In a hydraulic reservoir, returning oil must not run straight to the pump's suction strainer. Please design the wall between them.

Lengths are from the reservoir's front end, heights from its inner floor. The steel tank is 434.5 mm wide inside, with 4.8 mm radii where floor meets sides. The wall stands 400 mm from the front. Below the surface, oil returns through the right side at 230 mm (170 mm high) and at 340 mm (270 mm high). The pump hangs at 620 mm, and its strainer reaches from 62 to 202 mm high. A 26 mm pressure hose crosses over the wall with its axis about 310 mm high.

The tank holds 175 L of mineral oil, about 430 mm deep, and the pump takes 80 L/min. It is filled from the front end, and both ends must fill and empty together. Oil stands on both sides, so the wall carries only the push of the flow. We build 30 a year.

Returning oil should rise and slow down before it reaches the pump. A plain plate across the tank makes it do so, laser-cut from 3.04 mm S235 sheet and welded to the tank. With oil on both sides it needs no ribs or folds.

It spans the full 434.5 mm and is 290 mm high. That puts its top edge above both submerged return ports and the strainer, yet under the pressure hose. About 140 mm of oil remains above it, so at 80 L/min the flow over the edge is at most 1,333,000 mm³/s / (434 × 140) = 22 mm/s.

The space in front holds roughly 3.95 × 4.34 × 4.3 dm = 74 L. At 80 L/min the oil has, on average, up to 55 s there to let its air rise.

Both lower corners are cut off at 45°, 60 mm each way. Without these openings the pump's end would stay dry during filling until oil spilled over the top. They also keep the plate clear of the tank's bend radii.

The model, in CadQuery:

```python
"""Reservoir baffle.

z counts from the ground under the reservoir: the tank's inner floor is at z = 59.76.
y = 0 is the sheet's front face, 400 mm behind the reservoir's front end.
"""

import cadquery as cq

GA11 = 3.04
PL5 = 4.76
RESERVOIR_X = 228
RESERVOIR_LOW = 55

x, low = RESERVOIR_X - 6 - PL5, RESERVOIR_LOW + PL5
half = [(x - 60, low), (x, low + 60), (x, 350)]

# The XZ workplane faces -y, so the sheet is extruded backwards.
result = (
    cq.Workplane("XZ")
    .polyline(half + [(-u, z) for u, z in half[::-1]])
    .close()
    .extrude(-GA11)
)
```
